We need a sealed wall between two magnet rings of an underwater drive, which also carries the propeller's spindle. Sea pressure outside is 8.5 MPa. Stations in mm rise toward the nose.

Inside, the shaft ends at 22. A 29 mm carrier starts at 24, and magnets 32.3 across turn from 27 to 43. Outside, the propeller's liner, bore 35.9, turns from 22 to 48.8, where the 55 mm hub ends. Both rings have eight poles and turn together at 2,150 r/min.

The housing has a 32.91 neck with two O-rings, from 44.5 to 54.5, then a 50 mm spigot with six M2.5 threads on a 45 circle in its face. A collar begins at 60.

A bearing sleeve, bore 8, covers the spindle from -24.8 to 16. An M5 stud in the spindle's end clamps it at 3 N m. Thrust is 66 N toward the nose and 30 N back. Yearly need: 300.

Every tenth of a millimetre in this wall weakens the magnets' grip, so strength sets the material. With 35 outside and 33 inside, the wall is 1.0 mm and sees 2 × 8.5 × 17.5² / (17.5² - 16.5²) = 153 MPa. Grade 2 titanium yields at about 275, resists sea water and conducts poorly, which keeps eddy losses low in the turning field.

The can is one piece, so spindle and wall need no joint to seal. Spindle, wall and flange are turned while the bar is solid, then it is bored. The floor is 4 mm thick and the spindle's root has a 0.8 mm radius.

The spindle stops at -24.5, 0.3 mm short of the sleeve, so the nut clamps the sleeve and not the spindle. The flange starts at 50, 1.2 mm clear of the hub. Its screw heads are sunk, and a 20° lead-in guides the bore over the O-rings.

The part in CadQuery (millimetres):

```python
"""Can."""

import math
import cadquery as cq

SLIP = 0.03
M25_CLEAR, M25_HEAD_BORE = 2.7, 5
LEAD_IN = 20  # degrees
HUB_D = 55
DOME_Z = -22
SPINDLE_D = 8
STUD_D = 5
THRUST_WASHER_T = 2.4
END_FLOAT = 0.4  # set by facing the thrust washer
MAGNET_Z = 27
CAN_D, CAN_BORE = 35, 33
CAN_END_Z, CAN_FLOOR_Z = 16, 20
FLANGE_Z, FLANGE_END_Z = 50, 60
CAN_SCREWS, CAN_SCREW_CIRCLE_D = 6, 45
SPIGOT_D, SPIGOT_Z = 50, 54.5
SHOULDER_Z = DOME_Z - THRUST_WASHER_T - END_FLOAT
CAN_SEAT_Z = FLANGE_Z + 2.6


def tan(degrees):
    return math.tan(math.radians(degrees))


def at(*places):
    """Picks the round edges at these places (diameter, station)."""
    return lambda e: e.geomType() == "CIRCLE" and any(
        abs(e.radius() - d / 2) < 1e-3 and abs(e.Center().z - z) < 1e-3 for d, z in places
    )


SPINDLE_END_Z = SHOULDER_Z + 0.3  # short of the sleeve's end, so that the nut clamps the sleeve
STUD_THREAD, STUD_DRILL, STUD_SINK_D = 13.5, 4.2, 5.4
CAN_RIM_Z = FLANGE_END_Z - 0.1  # the can seats on the spigot, just short of the collar
# outside and inside as (diameter, station), both from rear to front
OUTSIDE = [
    (SPINDLE_D - SLIP, SPINDLE_END_Z), (SPINDLE_D - SLIP, CAN_END_Z), (CAN_D, CAN_END_Z),
    (CAN_D, FLANGE_Z), (HUB_D, FLANGE_Z), (HUB_D, CAN_RIM_Z),
]
INSIDE = [
    (STUD_SINK_D, SPINDLE_END_Z), (0, SPINDLE_END_Z + STUD_SINK_D / 2 / tan(30)), (0, CAN_FLOOR_Z),
    (CAN_BORE - 1.6, CAN_FLOOR_Z), (CAN_BORE, MAGNET_Z - 0.5),
    (CAN_BORE, SPIGOT_Z - 1.5), (CAN_BORE + 3 * tan(LEAD_IN), SPIGOT_Z), (SPIGOT_D + 0.1, SPIGOT_Z), (SPIGOT_D + 0.1, CAN_RIM_Z),
]

can = (
    cq.Workplane("XZ")
    .polyline([(d / 2, z) for d, z in OUTSIDE + INSIDE[::-1]])
    .close()
    .revolve(360, (0, 0), (0, 1))
)
can = can.edges().filter(at((SPINDLE_D - SLIP, CAN_END_Z))).fillet(0.8)
can = can.edges().filter(at((CAN_D, CAN_END_Z), (CAN_BORE - 1.6, CAN_FLOOR_Z))).fillet(2)
can = can.edges().filter(at((CAN_D, FLANGE_Z))).fillet(0.4)
can = can.edges().filter(
    at((SPINDLE_D - SLIP, SPINDLE_END_Z), (HUB_D, FLANGE_Z), (SPIGOT_D + 0.1, CAN_RIM_Z))
).chamfer(0.3)
can = can.edges().filter(at((HUB_D, CAN_RIM_Z))).chamfer(0.2)

stud_end = cq.Workplane("XY", origin=(0, 0, SPINDLE_END_Z))
can = can.cut(stud_end.circle(STUD_D / 2).extrude(STUD_THREAD))
can = can.cut(stud_end.circle(STUD_DRILL / 2).extrude(STUD_THREAD + 1.3))

can_screws = cq.Workplane("XY", origin=(0, 0, CAN_SEAT_Z)).polarArray(CAN_SCREW_CIRCLE_D / 2, 0, 360, CAN_SCREWS)
can = can.cut(can_screws.circle(M25_HEAD_BORE / 2).extrude(-3))
can = can.cut(can_screws.circle(M25_CLEAR / 2).extrude(3))

result = can
```
